Two metal fingers of a small gripper pick up plastic cup lids by a raised rim 5 mm wide. Each finger needs a soft, grippy face.

The fingers' flat inner faces are parallel. They stand 25 mm apart when open and 5 mm apart when shut, and each moves half of that. A spring shuts them with 60 N. The face offered to the pad is 28 mm high and flat to 12 mm beyond the pad's middle, where the finger's tip rounds off over 2 mm more; toward the gripper there is more room, but a channel 12.1 mm wide and 8.5 mm deep runs along the face's middle and ends 4 mm short of the pad's middle. The gripper's jaw lies in the channel, 0.5 mm below the face, and ends 9 mm short of the pad's middle. With a rim between the pads, each finger must have at least 1.5 mm of travel left, so that the spring and not the stop sets the grip. Opened, the pads must leave at least 18 mm.

Lids may be warm and wet, and the pads are wiped daily and replaced when worn. 600 a year.

Bare fingers would reach their stops just as they touched a 5 mm rim, so the pad's thickness makes the grip. At 2 mm each, the gap closes from 21 to 1 mm. On the rim each finger has 2 mm of travel left, and the spring's full 60 N presses. Opened, 21 mm is more than the 18 asked.

Silicone bears warmth, water and wiping, and it grips smooth plastic. The pad is flat and of one thickness, so it is die-cut from 2 mm sheet. A mould would add nothing.

It measures 24 x 26 mm. That leaves 1 mm of metal above and below, and the 2 mm round at the finger's tip, so wiping doesn't catch the pad's edge. Corners of 2 mm radius are slower to peel than sharp ones. It is glued to the metal and bridges the last 8 mm of the channel, with no holes of its own to trap milk. Left empty, the channel would trap it: a slot 0.5 mm high would stay open between pad and jaw, and behind it a hollow 5 mm long that no cloth reaches. A bead across the slot wouldn't be enough, as milk also creeps in along the jaw's sides. So once the finger is on its jaw, the hollow is filled up to the jaw's face with two-part food-grade silicone paste, which sets right through at 8 mm deep. The pad is then glued on with food-grade silicone adhesive, laid thick enough over the channel to fill the last 0.5 mm. Each new pad is glued on in the same way, and the filling stays.

The model, in CadQuery:

```python
"""Lid pad: a flat piece centred on the origin, its thickness up from z = 0. Many of the sizes and comments below belong to other parts of the robot arm that carries the gripper."""

import cadquery as cq

lid_finger_high = 28
lid_pad = (24, lid_finger_high - 2, 2)  # glued on after the finger is on its jaw and the hollow beyond the jaw is filled with silicone

result = (
    cq.Workplane("XY")
    .box(*lid_pad, centered=(True, True, False))
    .edges("|Z")
    .fillet(2)
)
```
